A small desk device turns on a fixed upright post, and the same post takes a photo tripod's screw. Design the post. Heights are in mm from its lower end.

- Gear hub, acetal: bore 9.41, from 0 to 7.9; above it a recess 12.9 across. The post must never turn or pull through it.
- Two ball bearings, 8 × 16 × 5, with inner rings 10.6 across: the lower from 9.3 to 14.3, the upper from 16.3 to 21.3. The lower ring sits tight. The upper must slide under a 20 N wave washer, 0.5 high when working.
- An M3 screw, 6 long, with an 11 × 0.8 washer closes the top.
- Tripod: 1/4-20 UNC to ISO 1222, from below. Its pull goes down into the hub.
- Load: 10 N sideways, 89 above the lower end.
- Dry rooms; 60,000 a year.

Bearing fits of a few microns and a thread that is used for years both call for metal. Free-cutting steel turns quickly from bar. Both seats and the shoulder are cut in one chucking, so they run true.

Just under the lower bearing the load bends the 8 mm section with 10 × (89 − 9.3) = 800 N mm, or 16 MPa, so strength is no issue.

The root is 9.5 mm across, a press fit in the hub, and is knurled against turning. A 12.5 mm flange rests on the hub's top and takes the tripod's pull. Above it a 10.2 mm neck touches only the bearing's inner ring.

The lower seat is 8.006 mm for a tight ring and the upper 7.99 mm for a sliding one. The post ends at 21.8 mm, so the closing washer leaves the wave washer its 0.5 mm. The drillings from the two ends stop about 3 mm apart.

The part in FreeCAD (millimetres):

```python
"""Spindle. One piece of steel from the tripod's thread to the bearings; its knurled root fills the gear's hub.

The knurl is not drawn; it stands 0.15 further out than the plain root here.
The solid's lower end is at z = 0. The heights in the constants count from the desk, 6.2 below that end.
"""

import math
import FreeCAD as App
import Part
from FreeCAD import Vector

LEAD_IN = 0.4
SEAT_LOW = 6.0
TRIPOD_THREAD, TRIPOD_DEPTH, TRIPOD_DRILL = (6.35, 1.27), 6.5, (5.1, 8.6)  # 1/4-20 UNC tripod socket to ISO 1222, in the spindle's foot; drill and its depth
BEARING = (8.0, 10.6, 11.0, 16.0, 5.0)  # 688: bore, inner ring, outer ring's bore, outside, width
BEARING_Z = (15.5, 22.5)
WAVE_WASHER = (10.8, 8.2, 0.12, 0.5)  # presses the upper inner ring down with 20 N: outside, bore, sheet, working height (1.0 free)
HUB_LOW = SEAT_LOW + 0.2
POST_TOP = BEARING_Z[1] + BEARING[4] + WAVE_WASHER[3]
SPINDLE_ROOT, SPINDLE_FLANGE, SPINDLE_NECK = 9.5, (12.5, 14.1, 15.1), 10.2  # flange: diameter, underside, top
TIGHT_SEAT, SLIDING_SEAT, SEAT_STEP = 8.006, 7.99, BEARING_Z[0] + BEARING[4] + 0.5  # k5 below the step, g6 above it
POST_SCREW, POST_THREAD, POST_DRILL = (3, 6, 5.7, 1.65), 6.5, (2.5, 8.5)  # M3 button head; tapped depth; drill and its depth


def tan(degrees):
    return math.tan(math.radians(degrees))


def turned(points):
    """A solid of revolution about z from (radius, height) corners."""
    corners = [Vector(0, r, z) for r, z in points]
    profile = Part.Face(Part.makePolygon(corners + corners[:1]))
    return profile.revolve(Vector(0, 0, 0), Vector(0, 0, 1), 360)


def pin(at, d, z0, z1):
    return Part.makeCylinder(d / 2, abs(z1 - z0), Vector(*at, min(z0, z1)))


root, flange, neck, tight, sliding = (d / 2 for d in (SPINDLE_ROOT, SPINDLE_FLANGE[0], SPINDLE_NECK, TIGHT_SEAT, SLIDING_SEAT))
under, over, shoulder, step, top = (z - HUB_LOW for z in (*SPINDLE_FLANGE[1:], BEARING_Z[0], SEAT_STEP, POST_TOP))
drill, drilled, tripod = POST_DRILL[0] / 2, top - POST_DRILL[1], TRIPOD_DRILL[0] / 2

spindle = turned([(0, 0), (root - LEAD_IN, 0), (root, LEAD_IN), (root, under), (flange, under), (flange, over), (neck, over), (neck, shoulder),
                  (tight, shoulder), (tight, step), (sliding, step + 0.5), (sliding, top - LEAD_IN / 2), (sliding - LEAD_IN / 2, top), (0, top)])
spindle = spindle.cut(turned([(0, drilled - drill / tan(70)), (drill, drilled), (drill, top), (0, top)]))
spindle = spindle.cut(pin((0, 0), POST_SCREW[0], top - POST_THREAD, top))
spindle = spindle.cut(turned([(0, 0), (tripod, 0), (tripod, TRIPOD_DRILL[1]), (0, TRIPOD_DRILL[1] + tripod / tan(70))]))
spindle = spindle.cut(pin((0, 0), TRIPOD_THREAD[0], 0, TRIPOD_DEPTH))

result = spindle.removeSplitter()
Part.show(result)
```
